A driverless forklift has a flat step on top of its body, 1,000 mm above the floor, which carries a steering tiller and an overhead guard. Design that step.

Datum: tiller axis on the top face; x forward, y left.

- Tiller socket: neck 68 mm in diameter going down through the step; three M6 screws on a 96 mm circle, one of them at +x.
- Guard feet: M10 screws at x 13 and 83, y ±312 and ±408. The guard weighs about 30 kg, and cartons may fall on it.
- Front trim: M6 screws at x 86, y ±240.
- Two tiller cables, 4 and 5 mm, pass at x 15, y 120, through a grommet for a 20 mm hole.
- Below stand side plates at y ±330 to ±350 and a cross wall at x 98 to 108, cut to suit.
- Body covers: inner faces at y ±448 and x 106.
- Batteries are lifted out behind x -82.
- Nuts underneath can't be reached.
- 200 a year.

Everything on this step is screwed from above, and nobody can hold a nut below, so the plate itself must take the threads. I make it 10 mm thick in S355: an M10 guard screw then gets a full diameter of thread, and the M6 screws more.

It is laser-cut as one flat piece, 173 × 896 mm, then drilled and tapped. It rests on the side plates and the cross wall and is welded to them, so the guard's load goes into upright steel close under its feet. The width fills the body up to the covers. The rear edge stops at x -67, which leaves 15 mm for the batteries on their way out.

The tiller's hole is 69 mm, half a millimetre clear all round its neck; the three screws locate the socket. The cable hole is a plain 20 mm for the grommet.

CAD program (CadQuery, mm):

```python
"""Deck.

The origin lies on the floor, 468 mm ahead of the tiller's axis and 1,000 mm below the top face.
"""

import cadquery as cq

SIDES = (-1, 1)
FRONT = -360
HALF = 450
DECK = 1000
SKIN = 2  # covers
DECK_T = 10
DECK_REAR = -535
DASH_HOLES = [(-382, s * 240) for s in SIDES]
GUARD_Y = 360
GUARD_HOLES = [(x, dy) for x in (-455, -385) for dy in (-48, 48)]
TILLER_X = -468
SOCKET_NECK = 68
STOP_R = 48
DECK_PORT = (TILLER_X + 15, 120)

deck = (
    cq.Workplane("XY", origin=(0, 0, DECK))
    .moveTo((DECK_REAR + FRONT - SKIN) / 2, 0)
    .rect(FRONT - SKIN - DECK_REAR, 2 * (HALF - SKIN))
    .extrude(-DECK_T)
    .edges("|Z")
    .fillet(4)
)

deck = (
    deck.faces(">Z")
    .workplane(origin=(0, 0, DECK))
    .pushPoints(DASH_HOLES)
    .hole(6)
    .pushPoints([(x, s * GUARD_Y + dy) for s in SIDES for x, dy in GUARD_HOLES])
    .hole(10)
    .pushPoints([DECK_PORT])
    .hole(20)  # tiller cables
)

deck = (
    deck.faces(">Z")
    .workplane(origin=(TILLER_X, 0, DECK))
    .hole(SOCKET_NECK + 1)
    .polarArray(STOP_R, 0, 360, 3)
    .hole(6)
)

result = deck
```
